Just above the floor, a console table needs a tie between its left and right legs, front and back: 1,000 a year. The legs are 12 mm square steel bar with 891 mm between their facing sides. Their lower ends stand 6 mm above the floor, and the tie lies level with those ends and flush with the legs' faces. People rest a foot on it, which can put 200 N at mid-length. It keeps the legs from spreading, gets wet when the floor is mopped, and should look as if it grew out of the legs.

Taken as a plain beam with no help from its ends, the rail sees 200 × 891 / 4 = 45 N m. Solid 12 mm square S235 has Z = 288 mm³, so that is 155 MPa against a yield of 235. A 12 x 12 x 1.5 tube would reach 226 MPa, with almost nothing in hand.

The same section as the legs also brings all the faces flush. The bar is sawn to 891 mm and bevelled 2 mm round both ends. The butt welds then fuse about 3 mm deep and can be ground flat without losing their strength: 270 of the 288 mm³ remain. The long edges keep the stock bar's 1 mm radius, which holds powder coat better than a sharp corner. There are no holes or brackets to collect water.

CAD program (CadQuery, mm):

```python
"""Long floor rail."""

import cadquery as cq

LENGTH = 915
BAR, BAR_R = 12, 1                      # square bar of the legs and floor rails
BEVEL = 2                               # weld bevel on that bar; the weld that fills it flush is not drawn
INNER_L = LENGTH - 2 * BAR


def bar(width, height, length):
    """A sawn length of bar, along z from 0."""
    return (
        cq.Workplane("XY")
        .rect(width, height)
        .extrude(length)
        .edges("|Z")
        .fillet(BAR_R)
    )


length = INNER_L

result = (
    cq.Workplane("XY")
    .rect(BAR, BAR)
    .extrude(length)
    .faces("<Z or >Z")
    .edges()
    .chamfer(BEVEL)
    .intersect(bar(BAR, BAR, length))
)
```
